A servo's lever, 21 mm long, swings through the upper half circle, round an axis 12 mm above the top of a frame, and must push and pull a slide through this connecting piece. Both ends turn on 3.5 mm pins, 60 mm apart; the far pin slides level, 6 mm above that frame, which the piece must never touch. It carries up to 24 N either way, indoors, and each customer prints one at home; a slide that jams at an end of the stroke may cost him a new one.

A flat bar of PLA is enough, printed lying down so that the load runs along the layers and not across them.

It is 7 mm wide. At the far pin its lower edge is 3.5 mm below the centre, which leaves 2.5 mm over the frame, and the rest of the bar lies higher throughout the stroke. The eyes are 4 mm across, half a millimetre over the pin, as printed holes tend to come out small.

Beside each eye 1.5 mm is left on either side. With 4 mm of thickness that is close to 12 mm², so 24 N gives 2 MPa. In compression the bar buckles near 300 N (taking 3 GPa), far above its load. A jam with lever and bar almost in line can reach that, and isn't covered. All edges have a 0.3 mm chamfer.

The part in build123d (millimetres):

```python
"""Link."""

from build123d import *

LEAD_IN = 0.3
LINK_W = 7
LINK_T = 4
LINK_EYE = 4
LINK_L = 60  # between the eyes; the far eye lies high enough for the link, once pinned, to clear the frame all through the travel

with BuildPart() as link:
    with BuildSketch():
        with Locations((LINK_L / 2, 0)):
            SlotCenterToCenter(LINK_L, LINK_W)
        with Locations((0, 0), (LINK_L, 0)):
            Circle(LINK_EYE / 2, mode=Mode.SUBTRACT)
    extrude(amount=LINK_T)
    chamfer(link.edges().group_by(Axis.Z)[-1] + link.edges().group_by(Axis.Z)[0], LEAD_IN)

result = link.part
```
